We need a seal between a wrist joint's cast housing and its plastic cap, to keep dust and splashes off the electronics (IP54).

The housing is a cylinder 76 mm outside and 69 inside, cut off by a plane slanted at 14°; that cut is the sealing face. The cap's rim lies parallel to it, 1.4 mm away, with a wall 2 mm thick along the outer edge. The cap comes to rest on pillars inside, so the gap is fixed, and the three small screws that hold it should not have to fight the seal.

Technicians open the cap for service. There is no pressure and no motion. Three per arm, 1,500 a year.

A slanted cut through a cylinder is an ellipse, so a round ring would not lie on the rim. The outline is 76 mm one way and 76 / cos 14° = 78.3 mm the other. The inside follows in the same way from 69 mm.

It covers the housing's whole 3.5 mm rim. The cap's 2 mm wall therefore lands on foam even if the ring lies a little off.

Foam 2 mm thick in a 1.4 mm gap is squeezed by 0.6 mm, or 30 %. That is enough to follow a cast and a moulded edge, and soft enough for three small screws. Solid rubber would press back much harder at the same squeeze.

Die cutting from sheet suits a flat ring without screw holes, and the die is cheap at 1,500 a year.

The part in build123d (millimetres):

```python
"""Small gasket."""

import math
from types import SimpleNamespace as Sizes
from build123d import *

FOOT_Z = 148  # the arm's mounting face over the bench
SHOULDER_HEIGHT, SHOULDER_OFFSET = 122, 140.5
UPPER_ARM, ELBOW_OFFSET, FOREARM = 408, 121.5, 376
WRIST_OFFSET = 102.5
YAW, LEAN, RISE = -13, 33, 35  # arm plane to rail, upper arm to upright, forearm to level
RIM_SLANT = 14
GASKET_T = 2
SIGNAL_ANGLE = 240
SCREW_PLATE = Sizes(web=1.5, play=0.4)  # under the output screws' heads
LARGE = Sizes(
    name="Large", d=118, wall=4, mouth=-60, end=-62, rim=47, top=77, cap_wall=2.5, cap_round=6, lug=(66, 5), blend=2,
    port_d=115, band_d=112, band_bore=111.2, neck=66, port=77, seam=-63.5,
    spigot_d=104, port_bore=100, port_n=16, port_m=4, port_screw=10,
    roller=(60, 90, 13), roller_z=-56, shim=0.3, out_seal=(68, 82, 5), recess=(54, -62),  # output bearing
    gear_d=110, gear_z=(-17, -3), gear_pcd=100, gear_m=5, gear_screw=70, teeth_d=81.3, spacer_bore=83, lip_bore=79, relief=1,  # circular spline
    cup_z=-40, boss=(26, 52, 6), out_pcd=40, out_m=8, out_screw=45, nut_t=12, screw_plate=5,  # flexspline
    bulkhead=(2, 33.5), channel=(46, 26, 5), lead_slot=(6, 10, 27),  # stator seat and wire ways
    stator=(63, 85), stack=(8, 26), winding=5, stator_stop=82, rotor_bore=51, drum=(12, 25),  # motor
    ball=(30, 42, 7), rear=(35, 44, 5), ball_z=(3, 27), ball_stop=39, shaft_seal=(35, 42, 4), washer=(40, 0.6, 2),  # motor bearings
    retainer=Sizes(d=62, t=4, lip=1.2, pcd=55, m=3, screw=8), stator_ring=87,
    shaft_bore=24, shoulders=(33, 38), cam_seat=28, brake_seat=34, ring_seat=(31, 50), shaft_end=53.5,
    clip=Sizes(t=1.5, groove=26.6, slot=1.6, edge=2.1, back=3.2, lug=(4, 4.7), hole=2, gap=4.2),  # DIN 471 28 x 1.5
    tube=(17, 20), tube_tip=19, tube_seal=(20, 27, 4), tube_ball=(20, 27, 4), grommet=(13, 9),
    plate_d=108, plate_top=37, brake=(85, 13), brake_pcd=77, brake_m=3, brake_screw=20,
    motor_ring=(38, 50), out_ring=35, ring_top=55.5, reader_top=57.5, reader_seat=52,  # encoders
    pillar_r=47.5, pillar=25, board_d=104, board_flats=(45, 44),
    bus=(*["+48V"] * 4, "CANH", "WRIST", *["GND"] * 4, "CANL", "RUN"), pegs=(-5.36, 5.36),  # the sockets' pins, pegs, bearing, reach and offset
    sockets=dict(tube=(180, 29, 0, -1), port=(0, 24, -20), motor=(0, 18, 24), brake=(SIGNAL_ANGLE, 36, 6), encoder=(SIGNAL_ANGLE, 36, -7)),
)
SMALL = Sizes(
    name="Small", d=76, wall=3.5, mouth=-43, end=-51, rim=30, top=60, cap_wall=2, cap_round=3, lug=None, blend=2,
    port_d=74, band_d=72, band_bore=71.5, neck=44, port=51, seam=-51.5,
    spigot_d=66, port_bore=62, port_n=12, port_m=2.5, port_screw=8,
    roller=(30, 55, 10), roller_z=-46.5, shim=0.3, out_seal=(38, 48, 4), recess=(32, -54),  # output bearing
    gear_d=70, gear_z=(-13.2, -5.7), gear_pcd=62, gear_m=3, gear_screw=50, teeth_d=50.8, spacer_bore=53, lip_bore=47, relief=0.5,  # circular spline
    cup_z=-34.5, boss=(16, 32, 4), out_pcd=24, out_m=4, out_screw=30, nut_t=7, screw_plate=SCREW_PLATE.web,  # flexspline
    bulkhead=(-2.5, 22), channel=(27.5, 16, 0.5), lead_slot=(4, 7, 16),  # stator seat and wire ways
    stator=(35, 50), stack=(5.5, 15.5), winding=4, stator_stop=48, rotor_bore=29, drum=(5, 16),  # motor
    ball=(17, 26, 5), rear=(25, 32, 4), ball_z=(-1.5, 17.5), ball_stop=23, shaft_seal=(20, 26, 3), washer=(28.8, 0.4, 1.4),  # motor bearings
    retainer=Sizes(d=44, t=3, lip=1, pcd=38, m=2.5, screw=6), stator_ring=52,
    shaft_bore=13, shoulders=(19.5, 27), cam_seat=16, brake_seat=24, ring_seat=(21, 35), shaft_end=38.5,
    clip=Sizes(t=1, groove=15.2, slot=1.1, edge=1.5, back=2.2, lug=(3.4, 3.7), hole=1.7, gap=3.3),  # DIN 471 16 x 1
    tube=(9, 12), tube_tip=11, tube_seal=(12, 18, 3), tube_ball=(12, 18, 4), grommet=(8, 6),
    plate_d=68, plate_top=25, brake=(48, 11), brake_pcd=41, brake_m=2.5, brake_screw=16,
    motor_ring=(26, 33), out_ring=25, ring_top=40, reader_top=41.5, reader_seat=36.5,  # encoders
    pillar_r=28.5, pillar=20, board_d=65, board_flats=(27, 28),
    bus=("+48V", "RUN", "CANH", "GND", "GND", "CANL"), pegs=(0,),  # the sockets' pins, pegs, bearing, reach and offset
    sockets=dict(tube=(150, 18.5, 0, -1), port=(0, 15, -13.5), motor=(0, 8, 14), brake=(SIGNAL_ANGLE, 21, 6), encoder=(SIGNAL_ANGLE, 21, -7)),
)
BEND = Sizes(neck=68, wall=4.5, sections=5)
TOOL_END = Sizes(ledge=-63, ledge_bore=48, bore=62, end=-88, socket_z=-71, socket_angle=20, socket_face=35.5, screw_z=-83.5)
BEND_Z = ELBOW_OFFSET + LARGE.seam  # the forearm's axis over the bend's face
BEND_PORT = BEND.neck + SMALL.port - SMALL.neck


def polar(r, angle):
    return r * math.cos(math.radians(angle)), r * math.sin(math.radians(angle))


def side_port(m):
    return Pos(m.port, 0, 0) * Rot(0, 90, 0)


FOOT_PORT = Pos(0, 0, SHOULDER_HEIGHT + LARGE.seam)
BEND_INLET = Rot(180, 0, 0)
BEND_OUTLET = Pos(BEND_PORT, 0, BEND_Z) * Rot(0, 90, 0)
TOOL_PORT = Pos(0, 0, SMALL.seam)
ZENITH, OUT, RIGHT = Vector(0, 0, 1), Vector(*polar(1, YAW - 90)), Vector(*polar(1, YAW))
UPPER = RIGHT * polar(1, LEAN)[1] + ZENITH * polar(1, LEAN)[0]
FORE = ZENITH * polar(1, RISE)[1] - RIGHT * polar(1, RISE)[0]


def frame(origin, x_dir, z_dir):
    return Location(Plane(origin, x_dir=x_dir, z_dir=z_dir))


def within(places, spots):
    return [place * spot for place in places for spot in spots]


J1 = frame((0, 0, FOOT_Z + SHOULDER_HEIGHT), OUT, ZENITH)
J2 = frame(J1.position + OUT * SHOULDER_OFFSET, UPPER, OUT)
J3 = frame(J2.position + UPPER * UPPER_ARM, -UPPER, OUT)
J4 = frame(J3.position - OUT * ELBOW_OFFSET + FORE * FOREARM, -FORE, -OUT)
J5 = frame(J4.position + OUT * WRIST_OFFSET, -OUT, RIGHT)
J6 = frame(J5.position - RIGHT * WRIST_OFFSET, RIGHT, ZENITH)
LARGE.at, SMALL.at = [J1, J2, J3], [J4, J5, J6]
LARGE.out = [Pos(J1.position), frame(J2.position, ZENITH, OUT), frame(J3.position, FORE, OUT)]
SMALL.out = [frame(J4.position, RIGHT, -OUT), frame(J5.position, ZENITH, RIGHT), Pos(J6.position) * Rot(0, 0, 180 + TOOL_END.socket_angle)]
FOOT_AT, BEND_AT, TOOL_END_AT = Pos(0, 0, FOOT_Z), frame(J3.position + OUT * LARGE.seam, FORE, -OUT), SMALL.out[2]
LARGE.ports = [FOOT_AT * FOOT_PORT, *within(LARGE.at, [side_port(LARGE)]), BEND_AT * BEND_INLET]
SMALL.ports = [BEND_AT * BEND_OUTLET, *within(SMALL.at, [side_port(SMALL)]), TOOL_END_AT * TOOL_PORT]
m = SMALL

stretch = 1 / math.cos(math.radians(RIM_SLANT))
with BuildPart() as seal:
    with BuildSketch():
        Ellipse(m.d / 2 * stretch, m.d / 2)
        Ellipse((m.d / 2 - m.wall) * stretch, m.d / 2 - m.wall, mode=Mode.SUBTRACT)
    extrude(amount=GASKET_T)

result = seal.part
```
